When a delivery robot reverses onto its dock, two sprung contacts, one above the other, press on two conductors at its rear. Design the conductor.

- Current 6 A at 29.2 V, several dockings a day for years, in factory air.
- The robot may stop up to 30 mm to either side of the dock's middle, and a few millimetres high or low.
- It lies on a flat nylon plate with 4.5 mm holes, 56 mm apart on its centreline. It must be held through these, and pass its current to a ring terminal inside.
- The second conductor's centreline is 30 mm away; leave at least 15 mm between them.
- Nothing may stand proud of the contact face.
- 600 a year.

Docking error sets the length. A strip 80 mm long with fully rounded ends has 65.6 mm of straight edge, so a contact 30 mm off centre still lands on full width. The width is 14.4 mm, which allows for height error and leaves 15.6 mm to the neighbour, or 15.1 mm if both strips take up the play in their holes.

Current hardly matters: beside a stud hole there are 10.4 x 2 = 20.8 mm², or 0.3 A/mm². The 2 mm thickness is there to hold two M4 studs, which fasten the strip and carry its current inside. They are pressed into 4 mm holes, 56 mm apart, flush with the face, so no screw head can catch a contact. The studs also set the width: flush-head M4 clinch studs ask for about 7 mm from a hole's centre to the edge, and get 7.2 mm. A 12 mm strip would give them only 6 mm; its edges would bulge and the studs hold less.

Brass C260 conducts well and is soft enough for pressed studs. Bare brass tarnishes, so it gets 8 µm of nickel. The steel studs are bought nickel-plated too: their ends, 28 mm from the middle, lie where a contact may land, and the usual zinc plating would wear bare there and let them rust. The blanks are laser-cut, the holes finished in a jig, and tumbling takes off the burr before plating.

CAD program (build123d, mm):

```python
"""Charging strip."""

from build123d import *

CONTACT_L = 80
CONTACT_W = 14.4  # the studs need about 7 mm to each long edge
CONTACT_T = 2
STUD_X = 28
STUD_D = 4  # flush-head M4 clinch studs, nickel-plated


def circles(*groups):
    """Round holes, given as (diameter, places)."""
    with BuildSketch() as holes:
        for diameter, places in groups:
            with Locations(places):
                Circle(diameter / 2)
    return holes.sketch


def pierce(part, *groups, plane=Plane.XY, reach=2000):
    """The part with holes along the plane's normal, to both sides."""
    with BuildPart() as pierced:
        add(part)
        extrude(plane * circles(*groups), amount=reach, both=True, mode=Mode.SUBTRACT)
    return pierced.part


with BuildPart() as strip:
    with BuildSketch():
        SlotOverall(CONTACT_L, CONTACT_W)
    extrude(amount=CONTACT_T)

result = pierce(strip.part, (STUD_D, [(-STUD_X, 0), (STUD_X, 0)]))
```
